- Graduated ring behind a grinder's infeed handwheel. It turns with the wheel, but can be slipped round to zero.
- Distances run from the back of the handwheel's rim toward the machine.
- It sits on the wheel's 45 mm hub. A circlip, 52 mm outside and 1.75 mm thick, holds it from behind, with its near face at 18 mm.
- An M8 thumb screw in the wheel, 53 mm off the axis, clamps it against the circlip.
- With the dial already on, a 6 mm pin and, opposite, an M6 set screw are fitted radially into the hub at 7 mm.
- A fixed index points at the dial from a radius of 134 mm, between 2 and 38 mm.
- The machine's front is at 38 mm.
- One turn feeds 2 mm, or 0.5 mm in fine; a tick should be 0.01 mm in coarse.
- Wet hands and coolant; 200 a year.

Two millimetres a turn at 0.01 mm a tick makes 200 ticks. In fine feed the same tick is 0.5 / 200 = 0.0025 mm, or 0.005 mm on the work's diameter.

The dial is 266 mm across, which leaves 1 mm to the index and sets the ticks 266 x 3.14 / 200 = 4.2 mm apart, wide enough to judge half a tick. They are milled 0.4 mm deep, so wiping doesn't remove them. Every fifth is 4.5 mm long, the others 2.5.

Every tenth tick has its figure, 0 to 190 in hundredths; in fine feed they count for a quarter. With ticks alone, the 40 long ones would be alike, and the operator couldn't tell which one was set to zero. The figures are engraved 4 mm high and 0.4 mm deep in the 6 mm between the long ticks and the 7 mm holes. Their heads point to the machine, for an operator who looks down over the wheel's rim. They rise anticlockwise, and so count up as the wheel is turned clockwise to feed in.

It is turned from aluminium. The disc weighs about 1.7 kg; in steel it would add 4.8 kg to a wheel that is moved by hundredths.

The bore is 45.04 mm, free to slip on the hub. A recess 66 mm wide and 3 mm deep takes the circlip. The thumb screw presses further out, where the disc is 10 mm thick. Two 7 mm holes through the rim let the pin and the set screw pass.

CAD program (FreeCAD, mm):

```python
"""Feed dial. Slips on the handwheel's hub to be zeroed; a tick is 0.01 coarse, 0.0025 fine.
The back of the handwheel's rim is at z = 168, and z runs away from the machine."""

import FreeCAD as App
import Part
from FreeCAD import Vector

RUN = 0.04
FEED_WHEEL_D = 274
WHEEL_HUB, WHEEL_FACE, WHEEL_RIM, WHEEL_PIN, DIAL_WEB = 146, 200, 32, 161, (150, 157)  # places along z; WHEEL_RIM is the rim's thickness
DIAL_TICKS = 200


def cylinder(d, low, high):
    return Part.makeCylinder(d / 2, high - low, Vector(0, 0, low))


DIAL_D, TICK_D, TICK_LENGTHS = FEED_WHEEL_D - 8, 0.8, (4.5, 2.5, 2.5, 2.5, 2.5)
# Figures are made of straight strokes. Each stroke: its middle, to the right and up from the figure's middle, its width and its height
STROKES = {"a": (0, 1.75, 2.2, 0.5), "b": (0.85, 1, 0.5, 2), "c": (0.85, -1, 0.5, 2), "d": (0, -1.75, 2.2, 0.5),
           "e": (-0.85, -1, 0.5, 2), "f": (-0.85, 1, 0.5, 2), "g": (0, 0, 2.2, 0.5)}
FIGURES = ("abcdef", "bc", "abdeg", "abcdg", "bcfg", "acdfg", "acdefg", "abc", "abcdefg", "abcdfg")  # 0 to 9
FIGURE_DEPTH, FIGURE_MIDDLE, FIGURE_PITCH = 0.4, 7.5, 0.7  # middle from the dial's back; pitch in ticks

d, back, face = DIAL_D, WHEEL_HUB + 1, WHEEL_FACE - WHEEL_RIM - 1

dial = cylinder(d, back, face - 0.5)
dial = dial.fuse(Part.makeCone(d / 2, (d - 1) / 2, 0.5, Vector(0, 0, face - 0.5)))
dial = dial.cut(cylinder(d - 20, DIAL_WEB[1], face + 1))
dial = dial.cut(cylinder(66, back - 1, DIAL_WEB[0]))
dial = dial.cut(cylinder(45 + RUN, back - 1, face + 1))

ticks = []
for k in range(DIAL_TICKS):
    length = TICK_LENGTHS[k % len(TICK_LENGTHS)]
    tick = Part.makeCylinder(TICK_D / 2, length, Vector(d / 2, 0, back))
    tick.rotate(Vector(0, 0, 0), Vector(0, 0, 1), 360 * k / DIAL_TICKS)
    ticks.append(tick)
dial = dial.cut(ticks)

# every tenth tick has its figure, with its head toward the machine
strokes = []
for k in range(0, DIAL_TICKS, 10):
    number = str(k)
    for place, figure in enumerate(number):
        turn = 360 * (k - FIGURE_PITCH * (place - (len(number) - 1) / 2)) / DIAL_TICKS
        for name in FIGURES[int(figure)]:
            right, up, wide, high = STROKES[name]
            stroke = Part.makeBox(1, wide, high, Vector(d / 2 - FIGURE_DEPTH, -right - wide / 2, back + FIGURE_MIDDLE - up - high / 2))
            stroke.rotate(Vector(0, 0, 0), Vector(0, 0, 1), turn)
            strokes.append(stroke)
dial = dial.cut(strokes)

# lets the hub's pin and set screw through
dial = dial.cut(Part.makeCylinder(7 / 2, 2 * d, Vector(-d, 0, WHEEL_PIN), Vector(1, 0, 0)))

result = dial.removeSplitter()
Part.show(result)
```
